A drone's upper lamp board lies on a plastic shelf of the hull that is too thin to hold a screw. This part gives the screws their hold from below. Datum: the middle of the board, on the shelf's flat underside; y points aft.

- Shelf: 1.2 mm thick, with 2.4 mm holes at y = -10 and y = +10.
- Board: 1.6 mm thick, on top of the shelf, held by two 2.2 x 9.5 mm tapping screws driven from above.
- An opening in the shelf begins at y = +18; a 10 mm cable hole is centred at x = -28, y = +8. Keep clear of both.
- Load: a board of a few grams, at 10 g in a hard landing.
- Inside a sealed hull, up to 40 °C outside.
- 100 a year.

Two separate bosses would each have to be lined up with a hole while the glue sets. One strip carries both holes at their 20 mm pitch and has about 140 mm² of face to bond.

It is 26 mm long, 6 wide and 7 deep, with round ends. It ends at y = 13, 5 mm short of the opening. The depth comes from the screw: 9.5 mm less 1.6 of board, 1.2 of shelf and 0.1 of glue leaves 6.6 mm, so the tip stays inside. The holes are 1.8 mm, for the 2.2 mm screws to cut their own thread, and run right through, which lets the powder out.

A hundred a year does not pay for a mould, so the strip is sintered in PA12, with its holes upright to keep them round.

The part in build123d (millimetres):

```python
"""Lamp seat. Bonded under the shelf; takes the upper lamp board's screws"""

from build123d import *

PILOT_D = 1.8
LAMP_HOLE_Y = 10
LAMP_BOSS_D = 5
LAMP_SEAT_H = 7


def drilled(diameter, depth):
    """Plain holes of a given depth at the current locations."""
    Cylinder(diameter / 2, depth, align=(Align.CENTER, Align.CENTER, Align.MAX), mode=Mode.SUBTRACT)


with BuildPart() as strip:
    with BuildSketch():
        SlotCenterToCenter(2 * LAMP_HOLE_Y, LAMP_BOSS_D + 1, rotation=90)
    extrude(amount=-LAMP_SEAT_H)
    with GridLocations(0, 2 * LAMP_HOLE_Y, 1, 2):
        drilled(PILOT_D, LAMP_SEAT_H)

result = strip.part
```
